- The removable back of a cart's control column, facing the load deck. Behind it run cables that must be reached for service.
- Datum: deck surface, and the column's middle in plan. The column is 63 mm deep and 196 mm wide, corners R20.
- The front half of the skin is fixed and ends at mid-depth. A plastic head begins 465 mm above the deck.
- Two steel pads on the column's spine, 50 and 430 mm up, have their faces 30 mm behind the middle. Each has two M4 threads, 50 mm apart.
- At the foot, a steel plate follows the column's outline 2.3 mm inside it.
- Crates slide against it when the cart brakes: 600 kg at 0.8 m/s², or 480 N.
- 100 a year; visible.

Crates will hit this cover, so I choose steel sheet over plastic: 1.5 mm DC01, powder coated. It brings the outer face to 31.5 mm behind the middle, flush with the column's outline, and lies flat on the two pads, which take the push to the spine.

The shape is a shallow U, 196 mm wide, with legs 31.3 mm deep. That leaves a seam of 0.4 mm to the front half. The rounded corners stiffen the sheet and match the column. At the foot it clears the plate by 0.8 mm.

It starts 1 mm above the deck, so it doesn't scrape, and ends 0.4 mm below the head. Nothing hooks behind anything: four M4 screws out, in 4.5 mm holes, and it comes straight off to the rear.

The blank and its holes are cut by laser, then the two corners are formed. A pressing tool would not pay at 100 a year.

CAD program (CadQuery, mm):

```python
"""Rear shell, about the column's middle in plan; +x is to the rear. z = 0 is the floor, 350 mm below the deck surface."""

import cadquery as cq

SIDES = (-1, 1)  # left and right
CLEAR = {3: 3.4, 4: 4.5, 5: 5.5, 6: 6.6, 8: 9, 10: 11, 12: 13.5}  # ISO 273 medium

SEAM = 0.4  # between covers
DECK_Z = 350
COLUMN_D = 63
COLUMN_W = 196
COLUMN_R = 20
SHELL_T = 1.5
TAIL_Z = 815
SHELL_Z0, SHELL_SCREW_PITCH, SHELL_SCREW_ZS = DECK_Z + 1, 50, (400, 780)
SHELL_SCREWS = [(i * SHELL_SCREW_PITCH / 2, z) for z in SHELL_SCREW_ZS for i in SIDES]


def half_column(grow):
    """The rear half of the column, from the seam to the rear."""
    return (
        cq.Workplane("XY", origin=(SEAM / 2, 0, SHELL_Z0))
        .box(
            COLUMN_D / 2 + grow - SEAM / 2,
            COLUMN_W + 2 * grow,
            TAIL_Z - SHELL_Z0 - SEAM,
            centered=(False, True, False),
        )
        .edges("|Z and >X")
        .fillet(COLUMN_R + grow)
    )


screw_holes = (
    cq.Workplane("YZ", origin=(COLUMN_D / 2, 0, 0))
    .pushPoints(SHELL_SCREWS)
    .circle(CLEAR[4] / 2)
    .extrude(-SHELL_T)
)

result = half_column(0).cut(half_column(-SHELL_T)).cut(screw_holes)
```
